This part holds a NEMA 23 stepper of 1.05 kg on a base plate and lets the belt's stretch be set once. The datum is the point on the base's top directly below the motor's face. The motor's axis is 36 mm up; its body, 56.4 mm square and 76 mm long, lies backward over the base, which ends 12 mm behind the face. The face has a 38.1 mm pilot and four plain 5.1 mm holes, for M4 screws and nuts, on a 47.14 mm square. Four M5 bolts come up through the base 24 and 54 mm behind the face, 26 mm apart across, into a tapped plate of 44 x 40 x 4.8 mm under the motor. The belt pulls 76 N sideways, 10.5 mm in front of the face, and a pulley starts 4 mm in front; about 5 mm of sideways adjustment is wanted. Five are made a year, for a 37 °C room with drips of medium.

Folded sheet suits a handful of brackets, because it needs no tool of its own. The blank is laser-cut from 2.28 mm steel DC01; the upright and two cheeks are folded up from the foot, and the part is painted against drips.

The upright is 65 mm wide and 66 mm high, with a 38.5 mm hole for the pilot and four 4.5 mm holes. The motor's weight, 38 mm behind it, bends it with 390 N·mm, about 8 MPa over the 56 mm wide fold. The belt loads the part more: its 76 N, 36 mm up, twist the foot in front of the bolts with about 2700 N·mm, or 28 MPa in shear, where DC01 bears some 80 MPa before it yields. The cheeks stand 0.5 mm behind the upright, so it meets them if it is pushed back. They leave 2 mm on each side of the motor.

Four slots in the foot, 11 x 5.5 mm and lying across, give the M5 bolts 6 mm of travel for the belt. The sheet leaves 1.7 mm in front of the upright before the pulley.

The part in FreeCAD (millimetres):

```python
"""Motor bracket."""

import math

import FreeCAD as App
import Part
from FreeCAD import Vector

M5_CLEAR = 5.5
M4_CLEAR = 4.5
MOTOR_H = 36
MOTOR_BOLTS = 47.14
MOTOR_HOLES = [(a * MOTOR_BOLTS / 2, b * MOTOR_BOLTS / 2) for a in (-1, 1) for b in (-1, 1)]
BRACKET_T, BRACKET_R, BRACKET_L, BRACKET_W, BRACKET_H, BRACKET_BORE, BRACKET_CORNER = 2.28, 2, 66, 65, 66, 38.5, 3
BRACKET_FLAT = BRACKET_W - 2 * (BRACKET_T + BRACKET_R)
BRACKET_NECK = BRACKET_T + BRACKET_R + 1.5  # height up to which the corners are relieved
CHEEK_END = -BRACKET_R - 2
CHEEK = [(-BRACKET_L, 12), (-26, 12), (-6, BRACKET_H - 4), (-0.5, BRACKET_H - 4), (-0.5, BRACKET_NECK), (CHEEK_END, BRACKET_NECK)]
NUT_X = -39
NUT_PITCH = (30, 26)
NUT_HOLES = [(a * NUT_PITCH[0] / 2, b * NUT_PITCH[1] / 2) for a in (-1, 1) for b in (-1, 1)]
BRACKET_SLOTS, SLOT_L = [(NUT_X + x, y) for x, y in NUT_HOLES], 11  # they set the belt's stretch once, between 6 and 9 percent

t, r, bend = BRACKET_T, BRACKET_R, BRACKET_T + BRACKET_R
c45 = math.cos(math.radians(45))

# foot, and the bend into the upright
y0 = -BRACKET_FLAT / 2
foot = Part.makePolygon([Vector(-r, y0, t), Vector(-BRACKET_L, y0, t), Vector(-BRACKET_L, y0, 0), Vector(-r, y0, 0)])
outer = Part.Arc(Vector(-r, y0, 0), Vector(-r + bend * c45, y0, bend - bend * c45), Vector(t, y0, bend)).toShape()
neck = Part.makePolygon([Vector(t, y0, bend), Vector(t, y0, BRACKET_NECK), Vector(0, y0, BRACKET_NECK), Vector(0, y0, bend)])
inner = Part.Arc(Vector(0, y0, bend), Vector(-r + r * c45, y0, bend - r * c45), Vector(-r, y0, t)).toShape()
angle = Part.Face(Part.Wire(foot.Edges + [outer] + neck.Edges + [inner])).extrude(Vector(0, BRACKET_FLAT, 0))

upright = Part.makeBox(t, BRACKET_W, BRACKET_H - BRACKET_NECK, Vector(0, -BRACKET_W / 2, BRACKET_NECK))
corners = [e for e in upright.Edges if e.CenterOfMass.z > BRACKET_H - 0.01 and e.Length < t + 0.01]
upright = upright.makeFillet(BRACKET_CORNER, corners)
holes = [Part.makeCylinder(BRACKET_BORE / 2, t + 2, Vector(-1, 0, MOTOR_H), Vector(1, 0, 0))]
for y, z in MOTOR_HOLES:
    holes.append(Part.makeCylinder(M4_CLEAR / 2, t + 2, Vector(-1, y, MOTOR_H + z), Vector(1, 0, 0)))
upright = upright.cut(holes)

parts = [upright]
for s in (-1, 1):
    # the bend into a cheek
    x0, yc = -BRACKET_L, BRACKET_FLAT / 2
    a, b = Vector(x0, s * yc, 0), Vector(x0, s * (yc + bend), bend)
    c, d = Vector(x0, s * (yc + r), bend), Vector(x0, s * yc, t)
    profile = Part.Wire([
        Part.Arc(a, Vector(x0, s * (yc + bend * c45), bend - bend * c45), b).toShape(),
        Part.makeLine(b, c),
        Part.Arc(c, Vector(x0, s * (yc + r * c45), bend - r * c45), d).toShape(),
        Part.makeLine(d, a),
    ])
    parts.append(Part.Face(profile).extrude(Vector(BRACKET_L + CHEEK_END, 0, 0)))

    y = s * (BRACKET_W - t) / 2 - t / 2
    points = [(CHEEK_END, bend), *CHEEK[::-1], (-BRACKET_L, bend), (CHEEK_END, bend)]
    cheek = Part.Face(Part.makePolygon([Vector(px, y, pz) for px, pz in points]))
    parts.append(cheek.extrude(Vector(0, t, 0)))
bracket = angle.multiFuse(parts).removeSplitter()

slots = []
w, h = M5_CLEAR / 2, (SLOT_L - M5_CLEAR) / 2
for x, y in BRACKET_SLOTS:
    a, b = Vector(x + w, y - h, -1), Vector(x + w, y + h, -1)
    c, d = Vector(x - w, y + h, -1), Vector(x - w, y - h, -1)
    profile = Part.Wire([
        Part.makeLine(a, b),
        Part.Arc(b, Vector(x, y + SLOT_L / 2, -1), c).toShape(),
        Part.makeLine(c, d),
        Part.Arc(d, Vector(x, y - SLOT_L / 2, -1), a).toShape(),
    ])
    slots.append(Part.Face(profile).extrude(Vector(0, 0, t + 2)))

result = bracket.cut(slots)
Part.show(result)
```
